Each of a drone's four lift motors needs a streamlined cup around it, 400 a year. Take the motor's upright axis and the height of the boom's centre as zero, in mm. The boom, a 22 square tube, comes in from one side and ends 23.5 from the axis. A metal carrier 19.7 wide continues under the motor with its underside at -11; on that underside are two button heads, 5.7 across and 1.65 high, 11 to either side of the axis along the boom. An M3 thread on the axis, reached from below through the carrier, is free for the cup. The motor's bell, 57 across, spins from 13 to 31.5. Thrust goes through the carrier and not through the cup, but the windings need cooling air. It works outdoors at up to 45 °C air.

The cup carries only its own weight and the wind, so it is thin nylon, powder-printed in PA12. A moulding tool would not pay at 400 a year.

The wall is 1.1 mm thick and widens from 51 mm at the floor to 63 mm at the rim. Where the bell's lower edge turns, 1.3 mm of room is left around it.

The floor is 1.7 mm thick and lies against the carrier. Two 6.8 mm holes let the button heads sink into it, so they clamp metal to metal and end flush. One M3 screw in the middle holds the cup.

The boom enters through an opening 22.4 mm wide. Above it the rim stays closed, which keeps the thin wall round. The price is that the cup goes on before the motor, and comes off only after it. Two slots of 20 x 6 mm in the floor, beside the carrier, let air through to the windings.

The part in FreeCAD (millimetres):

```python
"""Pod."""

import math
import FreeCAD as App
import Part
from FreeCAD import Vector

PLAY = 0.2  # on each side of the boom, and above it
FAR = 2000  # beyond everything
BOOM = 22
POD = [(25.5, -12.7), (30.7, 9), (31.5, 25)]  # radius and height
POD_WALL = 1.1
MOUNT_SCREW_X = 11
CLEAR_M3 = 3.4


def corner_arc(before, corner, after, radius):
    """The start, middle and end of the arc that rounds a corner."""
    a = (before - corner).normalize()
    b = (after - corner).normalize()
    half = a.getAngle(b) / 2
    reach = radius / math.tan(half)
    middle = corner + (a + b).normalize() * (radius / math.sin(half) - radius)
    return corner + a * reach, middle, corner + b * reach


def make_slot(x, y, length, width, z, height):
    """An upright slot along X, centred on x, y, with its base at z."""
    r = width / 2
    s = length / 2 - r
    a, b = Vector(x - s, y - r, z), Vector(x + s, y - r, z)
    c, d = Vector(x + s, y + r, z), Vector(x - s, y + r, z)
    wire = Part.Wire([
        Part.LineSegment(a, b).toShape(),
        Part.Arc(b, Vector(x + s + r, y, z), c).toShape(),
        Part.LineSegment(c, d).toShape(),
        Part.Arc(d, Vector(x - s - r, y, z), a).toShape(),
    ])
    return Part.Face(wire).extrude(Vector(0, 0, height))


def make_pod():
    """The cup round a lift motor; the boom enters from +X."""
    floor = -BOOM / 2
    outline = [(0, POD[0][1]), *POD, *((r - POD_WALL, max(z, floor)) for r, z in POD[::-1]), (0, floor)]
    points = [Vector(r, 0, z) for r, z in outline]
    radii = {1: 2, 2: 60, 5: 60}  # by corner of the outline

    edges = []
    last = points[0]
    for i in range(1, len(points)):
        if i in radii:
            start, middle, end = corner_arc(points[i - 1], points[i], points[i + 1], radii[i])
            edges.append(Part.LineSegment(last, start).toShape())
            edges.append(Part.Arc(start, middle, end).toShape())
            last = end
        else:
            edges.append(Part.LineSegment(last, points[i]).toShape())
            last = points[i]
    edges.append(Part.LineSegment(last, points[0]).toShape())
    wall = Part.Face(Part.Wire(edges))
    pod = wall.revolve(Vector(0, 0, 0), Vector(0, 0, 1), 360)

    width = BOOM + 2 * PLAY
    pod = pod.cut(Part.makeBox(FAR, width, BOOM / 2 + PLAY - floor, Vector(0, -width / 2, floor)))

    holes = [Part.makeCylinder(CLEAR_M3 / 2, BOOM, Vector(0, 0, -BOOM))]
    for x in (-MOUNT_SCREW_X, MOUNT_SCREW_X):
        holes.append(Part.makeCylinder(3.4, BOOM, Vector(x, 0, -BOOM)))  # round the heads of the mount's screws
    for y in (-17, 17):
        holes.append(make_slot(0, y, 20, 6, -BOOM, BOOM))  # cooling air
    return pod.cut(holes).removeSplitter()


result = make_pod()
Part.show(result)
```
